The socket is the backbone of a small dial gauge: it brings air to the pressure tube and carries the whole head. Measure x (right) and y (up) from the pointer's axis, and z (to the reader) from the tube's mid-plane.

- Below: a steel body with its top face at y = -36.9 and a 1/4-18 straight pipe port, threaded 10 mm deep, sealed with sealant.
- Left: a flat-oval tube, 9 mm (along z) x 2 mm. It enters at (-7.0, -19.3), heading right and 20° down, with a straight root of 3 mm.
- Front, z = 7: a movement plate, with 2 mm drive pins at (±4.4, -14.5) and an M2 screw at (0, -18).
- Rear, z = -7: the case, with M2.5 screws at (±4.4, -14.5).
- A spanner must reach it between the body and the bezel, whose underside is at y = -25.7.
- Nothing may stand above y = -11.
- 30 psi, airtight; 5.0 N m of bending at the body's face.
- 50,000 a year.

Front and rear faces 14 mm apart and a 13.72 mm stem both fit 14 mm square bar. I choose brass C360, which machines freely and takes solder. The bar is turned for the stem, then milled and drilled.

The stem's taper thread enters 8 mm. It wedges by 0.14 mm on the diameter at the port's mouth. Between bezel and body, 7.3 mm of the square stays exposed for a spanner.

The tube's pocket has round ends, as a milling cutter leaves them, and 0.05 mm of room all round for solder. It leaves 2.45 mm of brass in front and behind. Air rises through a 3 mm drilling that stops below the screw holes, and a 1.5 mm cross drilling joins it to the pocket's floor.

Drive pins and case screws share two axes, so one 2 mm hole runs right through at each. Its rear 5.5 mm is threaded M2.5. At the stem's thread root, 5.0 N m gives about 35 MPa.

The part in CadQuery (millimetres):

```python
"""Socket."""

from math import radians, tan
import cadquery as cq


def point(d, angle=118):
    """Length of a drill's point."""
    return d / 2 / tan(radians(angle / 2))


TAPER = 16
STEM_D = 13.45
STEM_OD, STEM_BY_HAND = 13.72, 5.79
BODY_AF = 28.6
CHAMFER_ANGLE = 30
DIAL_HEIGHT = 65.5
SQUARE, SQUARE_FROM = 14, -33
STEM_ENGAGED = 8
STEM_LEAD_IN = 1.1
SOCKET_TOP = -11.5
PASSAGE_D, PASSAGE_TO, CROSS_D, CROSS_L = 3, -20, 1.5, 4.5
SOCKET_END = BODY_AF - STEM_ENGAGED - DIAL_HEIGHT
SCREWS = [(side * 4.4, -14.5) for side in (-1, 1)]
DRIVE_D = 2
CASE_SCREW_D = 2.5
CASE_THREAD = 5.5
PLATE_SCREW_AT = (0, -18)
PLATE_SCREW_D = 2
PLATE_THREAD = 3.9
PLATE_DRILL = 1.6
PLATE_DRILL_DEPTH = 4.5
TUBE_R = 20.5
TUBE_W = 2
TUBE_H = 9
TUBE_FROM = 250
TUBE_ROOT = 3
SOLDER_GAP = 0.05
TUBE_START = cq.Location((0, 0, 0), (0, 0, 1), TUBE_FROM) * cq.Location((TUBE_R, TUBE_ROOT, 0))
PLATE_Z = SQUARE / 2


def turned(*profile):
    """A round piece from the (radius, z) corners of its half section."""
    return cq.Workplane("XZ").polyline(profile).close().revolve(360, (0, 0), (0, 1))


def chamfer_drop(face_d, d):
    return (d - face_d) / 2 * tan(radians(CHAMFER_ANGLE))


def drilled(d, depth):
    """The room that a drill leaves under z = 0."""
    return turned((0, 0), (d / 2, 0), (d / 2, -depth), (0, -depth - point(d)))


def spigot(d, od, by_hand, lead_in):
    """The (diameter, distance from the tip) corners of a male pipe thread, up to where its crests reach the full diameter."""
    tip = d - by_hand / TAPER
    return [(tip - 2 * lead_in, 0), (tip + lead_in / TAPER, lead_in), (od, (od - tip) * TAPER)]


over = 1.5 * SQUARE
outline = turned(
    (0, SOCKET_END),
    *[(d / 2, SOCKET_END + y) for d, y in spigot(STEM_D, STEM_OD, STEM_BY_HAND, STEM_LEAD_IN)],
    (STEM_OD / 2, SQUARE_FROM),
    (over / 2, SQUARE_FROM + chamfer_drop(STEM_OD, over)),
    (over / 2, SOCKET_TOP),
    (0, SOCKET_TOP),
).rotate((0, 0, 0), (1, 0, 0), -90)
socket = (
    cq.Workplane("XZ", origin=(0, SOCKET_TOP, 0))
    .rect(SQUARE, SQUARE)
    .extrude(SOCKET_TOP - SOCKET_END)
    .intersect(outline)
)

passage = (
    drilled(PASSAGE_D, PASSAGE_TO - SOCKET_END)
    .rotate((0, 0, 0), (1, 0, 0), 90)
    .translate((0, SOCKET_END, 0))
)
socket = socket.cut(passage)

floor = TUBE_START * cq.Location((0, 0, 0), (1, 0, 0), 90)
slot = (
    cq.Workplane(cq.Plane(floor))
    .slot2D(TUBE_H + 2 * SOLDER_GAP, TUBE_W + 2 * SOLDER_GAP, 90)
    .extrude(2 * TUBE_ROOT)
)
cross = cq.Workplane(obj=drilled(CROSS_D, CROSS_L).val().moved(floor))
socket = socket.cut(slot).cut(cross)

drive_holes = cq.Workplane("XY").pushPoints(SCREWS).circle(DRIVE_D / 2).extrude(SQUARE, both=True)
case_holes = (
    cq.Workplane("XY", origin=(0, 0, -SQUARE / 2))
    .pushPoints(SCREWS)
    .circle(CASE_SCREW_D / 2)
    .extrude(CASE_THREAD)
)
socket = socket.cut(drive_holes).cut(case_holes)

plate_drill = drilled(PLATE_DRILL, PLATE_DRILL_DEPTH).translate((*PLATE_SCREW_AT, PLATE_Z))
plate_hole = (
    cq.Workplane("XY", origin=(*PLATE_SCREW_AT, PLATE_Z))
    .circle(PLATE_SCREW_D / 2)
    .extrude(-PLATE_THREAD)
)
socket = socket.cut(plate_drill).cut(plate_hole)

result = socket
```
